- Job: keeps a caster's ball in its socket when a small robot is lifted. The floor load goes up into rollers, not into this part.
- Datum: the floor point under the ball; z up, in mm.
- Ball: 25.4 in diameter, 12 g, centre at z 12.7. It must spin freely in every direction.
- Socket: round bore of radius 14.9, open downward, with its ceiling at z 19.
- Three passages lead up from the bore at 90°, 210° and 330°. Each is 7.6 wide, reaches out to radius 14.9, and comes out on a flat face at z 24.
- Rollers sit above z 20.6 at 30°, 150° and 270°.
- Stay at least 5 above the floor.
- Fitted from below by hand, and removable for cleaning out dust.
- Two are needed a year.

The clip only has to stop the ball from falling out, so a thin ring that narrows below the ball's middle is enough. Its inside is a sphere of radius 13.0 mm, which leaves 0.3 mm round the ball. At the lower edge, z 7, the opening is 23.4 mm across, too small for a 25.4 mm ball. The ring's outside radius of 14.7 mm leaves 0.2 mm in the bore.

Three legs, 7 mm wide and 1.5 mm thick, rise through the passages and hook over the face at z 24. Slits free them down to z 13, so each bends over 11 mm. Passing the barb bends a leg by 0.5 mm: 1.5 x 1.5 x 0.5 / 11² = 0.9 % strain, which sintered PA12 takes repeatedly. The ring stops 0.2 mm short of the ceiling, so it can be pushed past its barbs even if the print comes out slightly large.

The part in FreeCAD (millimetres):

```python
"""Caster clip."""

import math
import FreeCAD as App
import Part
from FreeCAD import Vector

PLAY = 0.2  # printed pieces that push together
SLIT = 0.7  # beside a snap arm
SNAP_ROOM = 0.2  # a stiff piece can be pushed that far past its barbs
PLATE_TOP = 24
BALL_R = 12.7
CLIP_PLAY = 0.3
ROLLER_W = 2.4
ROLLER_ANGLES, LEG_ANGLES = (30, 150, 270), (90, 210, 330)
SOCKET_CEILING = 19
RING_R, RING_LOW, RING_EDGE, LEG_W, LEG_T, LEG_ROOT, LEG_BARB, LEG_HEAD = 14.7, 7, 1.6, 7, 1.5, 13, 0.7, 2.4

ORIGIN, Z_AXIS = Vector(0, 0, 0), Vector(0, 0, 1)


def notch(width, height, low, angle):
    """A box across the ring's wall, from the height low upwards, at an angle around Z."""
    box = Part.makeBox(4 * LEG_T, width, height, Vector(RING_R - 2 * LEG_T, -width / 2, low))
    return box.rotated(ORIGIN, Z_AXIS, angle)


clip = Part.makeCylinder(RING_R, SOCKET_CEILING - SNAP_ROOM - RING_LOW, Vector(0, 0, RING_LOW))
clip = clip.makeFillet(RING_EDGE, [e for e in clip.Edges if abs(e.CenterOfMass.z - RING_LOW) < 0.01])
clip = clip.cut(Part.makeSphere(BALL_R + CLIP_PLAY, Vector(0, 0, BALL_R)))
clip = clip.cut(Part.makeCylinder(BALL_R + CLIP_PLAY + PLAY / 2, SOCKET_CEILING - BALL_R, Vector(0, 0, BALL_R)))
for angle in LEG_ANGLES:
    clip = clip.cut(notch(LEG_W + 2 * SLIT, BALL_R, LEG_ROOT, angle))
for angle in ROLLER_ANGLES:
    clip = clip.cut(notch(ROLLER_W + 1, 1.5, SOCKET_CEILING - 1.5, angle))

sweep_angle = math.degrees(LEG_W / RING_R)
points = [(RING_R - LEG_T, LEG_ROOT), (RING_R, LEG_ROOT), (RING_R, PLATE_TOP), (RING_R + LEG_BARB, PLATE_TOP), (RING_R + LEG_BARB, PLATE_TOP + 0.4),
          (RING_R - 0.3, PLATE_TOP + LEG_HEAD), (RING_R - LEG_T, PLATE_TOP + LEG_HEAD)]
section = Part.Face(Part.makePolygon([Vector(x, 0, z) for x, z in points + points[:1]]))
leg = section.revolve(ORIGIN, Z_AXIS, sweep_angle)
clip = clip.multiFuse([leg.rotated(ORIGIN, Z_AXIS, angle - sweep_angle / 2) for angle in LEG_ANGLES])

result = clip
Part.show(result)
```
